This part closes the rod end of a single-acting hydraulic ram that lies in a pallet jack's leg, near the floor.

- Barrel: 40 mm bore, 52 mm outside, with an internal thread M44 × 1.5 that is 16 mm deep.
- Rod: 21.96 mm, ground and chromed. It must be guided here and wiped clean; the wiper is 22 × 30 × 5 mm to ISO 6195.
- No oil pressure on the rod's side, but the air there must get in and out without dirt.
- At the end of the stroke the piston, under 130 bar, comes to rest against this part: 16.3 kN.
- It is screwed in and out by hand tool. Nothing may stand out beyond the barrel's 52 mm.
- 400 a year.

Guide, stop and lid are one turned piece of phosphor bronze. The rod runs directly in it, so no separate bush is needed.

The bore is 22 mm and guides the rod over 19 mm. Thread and bore are cut in one holding, which keeps the rod in line with the barrel. The thread is 13 mm long with a 3 mm relief under the head. Counting half its length as metal in shear, 16.3 kN gives about 19 MPa.

The head is 10 mm thick and 52 mm across, flush with the barrel. It holds the wiper in a groove of 30 × 5 mm behind a 2 mm lip. Beside that, an M5 thread takes a small filter, and a 2 mm hole leads on to the barrel's inside, at a radius that opens within the 40 mm bore.

Two blind 4 mm holes in the face take a pin spanner, so nothing stands out beyond the barrel.

The model, in CadQuery:

```python
"""Gland. Guides the rod and holds the wiper. The rod side breathes through a filter; the two blind holes take a pin spanner."""

import cadquery as cq

PITCH = {3: 0.5, 4: 0.7, 5: 0.8, 6: 1, 8: 1.25, 12: 1.75}
BARREL_D = 52
GLAND_THREAD = 44
GLAND_LEN = 16
GLAND_HEAD = 10
RELIEF = 3
VENT_D = 2
VENT_R = 18.5
FILTER_D = 5
FILTER_THREAD = 5.5
SPANNER_D = 4
SPANNER_R = 20.5
SPANNER_DEPTH = 5
ROD_BORE = 22
SEAL_SECTION = 4
WIPER_W, WIPER_LIP, WIPER_MOUTH = 5, 2, 5.5  # ISO 6195 type A groove for the wiper, SEAL_SECTION deep


def half_section(*corners):
    """The half section of a turned piece, through corners (diameter, z)."""
    return cq.Workplane("XZ").polyline([(d / 2, z) for d, z in corners]).close()


top, neck, groove = GLAND_LEN + GLAND_HEAD, GLAND_LEN - RELIEF, ROD_BORE + 2 * SEAL_SECTION
lip = top - WIPER_LIP
core_d = FILTER_D - PITCH[FILTER_D]
core_depth = FILTER_THREAD + 3 * PITCH[FILTER_D]

part = half_section(
    (ROD_BORE, 0.5), (ROD_BORE + 2 * 0.5, 0),
    (GLAND_THREAD - 2 * 1, 0), (GLAND_THREAD, 1),
    (GLAND_THREAD, neck), (GLAND_THREAD - 2.4, neck), (GLAND_THREAD - 2.4, GLAND_LEN),
    (BARREL_D, GLAND_LEN), (BARREL_D, top - 1), (BARREL_D - 2 * 1, top),
    (ROD_BORE + WIPER_MOUTH, top), (ROD_BORE + WIPER_MOUTH, lip), (groove, lip),
    (groove, lip - WIPER_W), (ROD_BORE, lip - WIPER_W),
).revolve(360, (0, 0), (0, 1))

# Filter thread over its core hole, with the vent from the bottom of the core
part = (
    part.copyWorkplane(cq.Workplane("XY", origin=(0, 0, top)))
    .pushPoints([(0, VENT_R)]).hole(FILTER_D, FILTER_THREAD)
    .pushPoints([(0, VENT_R)]).hole(core_d, core_depth)
    .copyWorkplane(cq.Workplane("XY", origin=(0, 0, top - core_depth)))
    .pushPoints([(0, VENT_R)]).cskHole(VENT_D, core_d, 118, top)
)

# Pin spanner holes
part = (
    part.copyWorkplane(cq.Workplane("XY", origin=(0, 0, top)))
    .pushPoints([(e * SPANNER_R, 0) for e in (-1, 1)])
    .hole(SPANNER_D, SPANNER_DEPTH)
)

result = part
```
